Three soft arms of a pinwheel module are bonded round a central post, and this piece is the post's upper part. It brings air from one hose to all three.

The datum is the post's axis, with z = 0 on the plain lower part, which has the same outline and closes this piece from below. The arms' faces form a triangle round it, each 4 mm from the axis, with corners at 30, 150 and 270 degrees. On the side facing 330 degrees, an arm's air channel opens from y = −1.5 to +4 and z = −0.25 to 3.25. The other two follow at 120 degree steps. The arms' tops lie at z = 13.

A silicone hose, 4 mm outside and 2 mm inside, stands upright in the top and is tugged as the module winds. Pressure is 40 kPa at most. Nothing limits the height up to z = 20. 20 a year.

Everything round it is bonded silicone, so I mould this in silicone as well. The triangular outline is given, and I end it level with the arms at 13 mm.

The air path is three grooves in the underside, 2.5 mm wide and 3 mm high, leaving the axis at 0, 120 and 240 degrees. There they open into the arms' channels, which are larger by 0.25 mm at the top, the bottom and one side, and by 2.75 mm at the other side, so a slightly misplaced arm still gets air. As open grooves they are formed by ribs on the mould's plate, with no cross pins to pull. The lower part closes them.

A 2.5 mm bore leads up to the hose's socket, 7 mm deep. The socket is 3.5 mm across for a 4 mm hose, so it grips while the adhesive cures and afterwards backs up the bond against tugs. At its thinnest the wall round it is 2.25 mm, and the arms stand behind that.

The part in OpenSCAD (millimetres):

```openscad
// Core.

$fn = 96;

ARM_H = 23;
CORE_R = 4;  // from the centre to each side of the three-cornered core
CORE_BORE_D = 2.5;
CORE_GROOVE_H = 3;
CORE_FOOT_H = 10;
SOCKET_DEPTH = 7;
CORE_H = ARM_H - CORE_FOOT_H;
HOSE_D = 4;
HOSE_GRIP = 0.5;  // the core's socket is so much smaller than its hose
eps = 0.01;

module core_plan() {
    rotate(30)
        circle(r = CORE_R / cos(60), $fn = 3);
}

module core_form() {
    linear_extrude(CORE_H)
        core_plan();
}

// The hose's socket, the way down from it, and a groove to each arm
module core_air() {
    for (a = [0, 120, 240])
        rotate(a)
            translate([0, -CORE_BORE_D / 2, -eps])
                cube([2 * CORE_R, CORE_BORE_D, CORE_GROOVE_H + eps]);
    translate([0, 0, -eps])
        cylinder(d = CORE_BORE_D, h = CORE_H);
    translate([0, 0, CORE_H - SOCKET_DEPTH])
        cylinder(d = HOSE_D - HOSE_GRIP, h = SOCKET_DEPTH + eps);
}

difference() {
    core_form();
    core_air();
}
```
